- Four of these go into each robot, 2,400 a year. Two hang from the base's deck and hold a cable clamp; two stand in the outer arm and hold a belt guard.
- Datum: the machined face that the post stands on. The clamp or guard, 2 mm sheet, sits 120 mm from it.
- In the base: an M6 thread through 11 mm of metal, with a reducer 12 mm from the face. The spot face is 16 mm across.
- In the arm: an M6 thread 15 mm deep, on an 18 mm boss.
- The sheet is held by an M6 × 12 screw.
- Load: light cables, with the arm's shaking.
- Earth: the base's protective earth core ends on the cable clamp, and the two posts there lead it on to the casting.
- Fitted with a spanner, inside a closed housing.

One post has to suit both places, so the shallower thread governs. The stud is 10 mm long: it stays inside the 11 mm of metal and clear of the reducer behind.

Hexagon bar gives the spanner its flats without any milling. At 12 mm across flats it is 13.9 mm over the corners, which fits the 16 mm spot face and leaves a broad shoulder round the M6 stud. An undercut 2 mm long lets that shoulder pull down flat, so the face and not the thread takes the shaking.

The bar is sawn to length, and the stud is formed at one end. The other end is tapped 14 mm deep; the M6 × 12 screw uses 10 mm of it after the sheet. Free-cutting steel suits the threading, and zinc plating protects it. Both conduct, so the clamp's earth passes through the post's end faces; they and the deck's spot faces must stay free of paint.

CAD program (CadQuery, mm):

```python
"""Long post."""

from math import cos, pi

import cadquery as cq

PITCH = {3: 0.5, 4: 0.7, 5: 0.8, 6: 1, 8: 1.25}  # ISO 261 coarse
POST_FLATS, POST_STUD, POST_THREAD, LONG_POST = 12, 10, 14, 120


def drill_depth(size, depth):
    return depth + 3 * PITCH[size]


POST_TAP = 6
POST_STUD_PROFILE = [(2.3, -POST_STUD), (3, 0.7 - POST_STUD), (3, -2), (2.3, -2), (2.3, 0)]

stud = (
    cq.Workplane("XZ")
    .polyline([(0, -POST_STUD), *POST_STUD_PROFILE, (0, 0)])
    .close()
    .revolve(360, (0, 0), (0, 1))
)

post = (
    cq.Workplane("XY")
    .polygon(6, POST_FLATS / cos(pi / 6))
    .extrude(LONG_POST)
    .union(stud)
    .faces(">Z")
    .workplane(origin=(0, 0, LONG_POST))
    .hole(POST_TAP, POST_THREAD)
    .faces(">Z")
    .workplane(origin=(0, 0, LONG_POST))
    .hole(POST_TAP - PITCH[POST_TAP], drill_depth(POST_TAP, POST_THREAD))
)

result = post
```
